Three pockets, 55 mm wide, 187 mm high and at 104 mm pitch, stand out from each end wall of an ion pump, with 3.5 kg magnet packs between them and 1.8 kg ones beside. Above and below each row a part must guide the sliding packs and tie the pockets together: its guiding face lies 77.2 mm from their mid-height, and 102 mm from the wall it meets the packs' 2 mm end strips, with M3 x 5 screws at 87.2 mm, 52 and 144.7 mm either side of centre, and jack screws at about 95 mm. Two 5 mm cover pins, 104 mm apart and centred 96 mm from the wall, reach in to 93.5 mm and must hook behind it after a 13 mm sideways slide; the cover's inside is at 102.7 mm, the pump is baked at 250 °C, and 800 are needed a year.

Guiding the packs takes a flat shelf, and holding their ends takes an upright face, so the part is an L of 3 mm sheet, laser cut and folded. 304L welds to the body and hardly disturbs the magnets' field.

Slots 55.7 mm wide let the pockets through the 102 mm shelf and leave four fingers. The outermost are 21 mm wide and carry 1.8 kg, or 18 N: even hung from the wall alone, they would see 18 x 51 / (21 x 3²/6) = 29 MPa.

The upright is 24.3 mm high and ends 1.2 mm inside the cover. Over each pocket an 8 mm bar of it remains and ties the fingers together.

Two notches, 8 mm wide and 10 mm deep, let the cover's pins through. They lie 13 mm to one side of the pins' final places, so the slide brings solid metal in front of each pin.

The model, in OpenSCAD:

```openscad
// Magnet ledge. A comb: its fingers carry the magnets of a row, and hold the pockets at their pitch.
// Drawn as the upper one: x runs out from the end wall, and z up from the guiding face, which lies 77.2 above the pockets' mid-height.

$fn = 96;
eps = 0.01;

WIDTH = 336.4;
M3 = 3;
WELD_PLAY = 0.7;
BODY_W = 306;
POCKET_W = 55;
POCKET_H = 187;
POCKETS = 3;  // a row of pockets at each end
POCKET_PITCH = 104;
SIDE_H = 203;
SIDE_T = 12;
SIDE_X = WIDTH / 2 - SIDE_T;
MAGNET_H = 150;
MAGNET_T = 23;
MAGNET_PLAY = 0.8;
SLOTS_X = [MAGNET_T / 2 - SIDE_X, -POCKET_PITCH / 2, POCKET_PITCH / 2, SIDE_X - MAGNET_T / 2];  // one block at each side plate, two between pockets
CARRIER_T = 1;
CARRIER_PLAY = 1.6;
CARRIER_H = MAGNET_H + MAGNET_PLAY + 2 * CARRIER_T;
LEDGE_L = 102;
LEDGE_T = 3;
LEDGE_HOLE_Z = 10;
LEDGE_Z = (CARRIER_H + CARRIER_PLAY) / 2;
// two pins under the cover's top pass gates in the ledge, and slide sideways behind it
GATE_W = 8;
GATE_H = 10;
LATCH_SHIFT = 13;

leg = SIDE_H / 2 - LEDGE_Z;

module rounded_rectangle(width, height, r) {
    offset(r = r)
        square([width - 2 * r, height - 2 * r], center = true);
}

// Strip folded to an L: the foot runs from x = 0, the leg rises at its far end.
module angle(foot, leg, width, t) {
    rotate([90, 0, 0])
        linear_extrude(width, center = true)
            difference() {
                intersection() {
                    square([foot, leg]);
                    translate([0, leg])
                        rounded_rectangle(2 * foot, 2 * leg, 2 * t);
                }
                translate([0, leg])
                    rounded_rectangle(2 * (foot - t), 2 * (leg - t), t);
            }
}

module openings() {
    for (i = [0 : POCKETS - 1])
        translate([(i - (POCKETS - 1) / 2) * POCKET_PITCH, -LEDGE_Z])
            square([POCKET_W + WELD_PLAY, POCKET_H], center = true);
    for (side = [-1, 1])
        translate([LATCH_SHIFT + side * POCKET_PITCH / 2 - GATE_W / 2, leg - GATE_H])
            square([GATE_W, GATE_H + eps]);
    for (x = SLOTS_X)
        translate([x, LEDGE_HOLE_Z])
            circle(d = M3);
}

difference() {
    angle(LEDGE_L, leg, BODY_W, LEDGE_T);
    rotate([90, 0, 90])
        translate([0, 0, -eps])
            linear_extrude(LEDGE_L + 2 * eps)
                openings();
}
```
